A robot's lower arm needs a buffer on each side of a cast wedge, to end its swing if the control fails. It stands on a flat pad of the arm that reaches from 172 to 241 mm from the swing axis, and leans on the wedge's flat side, which is 72 mm high, 58 mm long and begins 182 mm from the axis. A fixed iron lug strikes the opposite side. It covers 177 to 226 mm from the axis and passes 4 mm above the pad. Another casting sweeps past 73 mm above the pad. The drive can push with 12,000 Nm, and the arm can swing at 84° a second with a load of 210 kg at 2.59 m from the axis. At the end of normal travel the lug stops 65 mm from the wedge. The pad has one M8 thread per buffer, 31.5 mm from the wedge's side and 203 mm from the axis. The place is dusty and oily. We need 2,000 a year.

At 201 mm from the axis, 12,000 Nm is a push of 60 kN. The wedge takes it, so the block only has to be squeezed and needs no strength at its screw. I saw it from polyurethane bar of 92 Shore A: a plain 60 by 60 mm block needs no mould.

The height is 68 mm, which leaves 5 mm under the passing casting. The lug then covers 64 mm of the height and 49 mm of the width, so the pressure is 60,000 / (64 × 49) = 19 MPa. That is the drive's steady push alone. At 84° a second the load moves at 3.80 m/s and brings ½ × 210 × 3.80² = 1,520 J, and the arm's own mass brings more. To stop the load within 30 mm, half the block's depth, takes another 51 kN on average, so the mean pressure is then 111,000 / (64 × 49) = 35 MPa, and the peak is higher. That calls for a hard grade, and how far it yields in a run-in has to be tested, at full speed and with the full load. The 60 mm between wedge and lug is the depth that can give.

One 9 mm hole in the middle takes an M8 countersunk screw, whose head lies flush so that nothing can catch it. The block is symmetrical and fits either side of the wedge.

The part in build123d (millimetres):

```python
"""Buffer. The origin is the middle of its underside, over the pad's M8 thread and not on the swing axis; z points up from the pad."""

import math
from collections import namedtuple
from build123d import *

BUFFER_W = 60
BUFFER_H = 68
CLEARANCE = {3: 3.4, 4: 4.5, 5: 5.5, 6: 6.6, 8: 9, 10: 11, 12: 13.5, 16: 17.5, 20: 22, 24: 25}


def tan(a):
    return math.tan(math.radians(a))


X, Y, Z = Vector(1, 0, 0), Vector(0, 1, 0), Vector(0, 0, 1)
HERE = Location()


def up(z):
    return Pos(0, 0, z)


def spot(point, out, side=None):
    """A place whose z points along out and whose x points along side."""
    return Location(Plane(point, x_dir=side or (Y if abs(out.X) > 0.9 else X), z_dir=out))


def side_view(y):
    """A place to draw (x, z) outlines in, at that y; its z points to -y."""
    return spot((0, y, 0), -Y)


def outline(points, place=HERE):
    """A face through the points (x, y) or (x, y, corner radius)."""
    corners = []
    for before, (x, y, *radius), after in zip(points[-1:] + points[:-1], points, points[1:] + points[:1]):
        p = Vector(x, y)
        if not radius:
            corners.append([p])
            continue
        a, b = (Vector(*before[:2]) - p).normalized(), (Vector(*after[:2]) - p).normalized()
        half = math.acos(a.dot(b)) / 2
        leg = radius[0] / math.tan(half)
        corners.append([p + a * leg, p + (a + b).normalized() * (radius[0] / math.sin(half) - radius[0]), p + b * leg])
    edges = []
    for corner, following in zip(corners, corners[1:] + corners[:1]):
        if len(corner) == 3:
            edges.append(Edge.make_three_point_arc(*corner))
        if (following[0] - corner[-1]).length > 1e-6:
            edges.append(Edge.make_line(corner[-1], following[0]))
    face = Face(Wire(edges))
    return place * (face if face.normal_at().Z > 0 else -face)


def oblong(x0, x1, y0, y1, r=0):
    return [(x, y, r) if r else (x, y) for x, y in ((x0, y0), (x1, y0), (x1, y1), (x0, y1))]


def square(side, r=0):
    return oblong(-side / 2, side / 2, -side / 2, side / 2, r)


def spun(points, place=HERE):
    """The outline (radius, z), revolved about z."""
    return place * Solid.revolve(outline(points, side_view(0)), 360, Axis.Z)


def cut(*solids):
    add(list(solids), mode=Mode.SUBTRACT)


Drilling = namedtuple("Drilling", "place d depth tap ream length flat sink pitch", defaults=[0, 0, 0, False, 0, 0])


def drill(holes):
    for flat in (True, False):
        tools = []
        for h in (h for h in holes if h.flat == flat):
            r, wide = h.d / 2, (h.tap or h.ream or h.d) / 2
            mouth = [(0, 2), (h.sink / 2, 2), (h.sink / 2, 0), (wide, wide - h.sink / 2)] if h.sink else [(0, 2), (wide, 2)]
            step = [(wide, -h.length), (r, -h.length)] if h.length else []
            tools.append(spun(mouth + step + [(r, -h.depth), (0, -h.depth - (0 if flat else r / tan(59)))], h.place))
        if tools:
            cut(*tools)


def buffer_hole(height):
    return [Drilling(up(height), CLEARANCE[8], height + 0.5, sink=18.1)]


height = BUFFER_H
points = square(BUFFER_W)
thickness = height
holes = buffer_hole(height)

with BuildPart() as p:
    extrude(outline(points), thickness, dir=Z)
    drill(holes)

result = p.part
```
